On a servo motor's shaft, a brake hub must be held 16 mm behind a bearing, and a shim against the hub takes 0.5 mm of that. The piece sits round a 16.9 mm shaft neck, between the bearing's inner ring (17 mm bore, 24.4 mm across) and the shim (15 x 21 mm), and a nut clamps the row with about 5 kN. From 3 mm behind the bearing it turns at 3,000 rpm inside the 26 mm bore of a permanent-magnet brake, whose field must not reach the bearing. Yearly need: 20,000.

Ordinary steel would lead the brake's field straight into the bearing, so the spacer is austenitic stainless steel, which hardly carries flux. It is a plain ring turned from tube, 17 mm in the bore, 22 mm outside and 15.5 mm long.

The outside stays below the inner ring's 24.4 mm, so it can't touch the bearing's shield, and it leaves 2 mm all round to the brake's bore. The smallest contact is with the shim, between the bore's chamfer at 17.6 mm and the shim's edge at 21 mm: 5,000 N / 103 mm² = 49 MPa, which is low for this steel. Both ends of the bore have a 0.3 mm chamfer, so it goes over the shaft's steps without catching.

CAD program (CadQuery, mm):

```python
"""Hub spacer."""

import cadquery as cq

REAR_BEARING = (17, 40, 12, 24.4, 6.75)  # 6203
REAR_BEARING_AT = 127
SPACER_AT = REAR_BEARING_AT + REAR_BEARING[2]
HUB_AT = 155
SHIM_T = 0.5
SHIM_AT = HUB_AT - SHIM_T
HUB_SPACER, SPACER_LEAD_IN = (17, 22, SHIM_AT - SPACER_AT), 0.3  # bore, outside, length


def ring(bore, outside, length):
    return cq.Workplane("XY").circle(outside / 2).circle(bore / 2).extrude(length)


def spacer(bore, outside, length):
    return (
        ring(bore, outside, length)
        .edges(cq.selectors.RadiusNthSelector(0))
        .chamfer(SPACER_LEAD_IN)
    )


result = spacer(*HUB_SPACER)
```
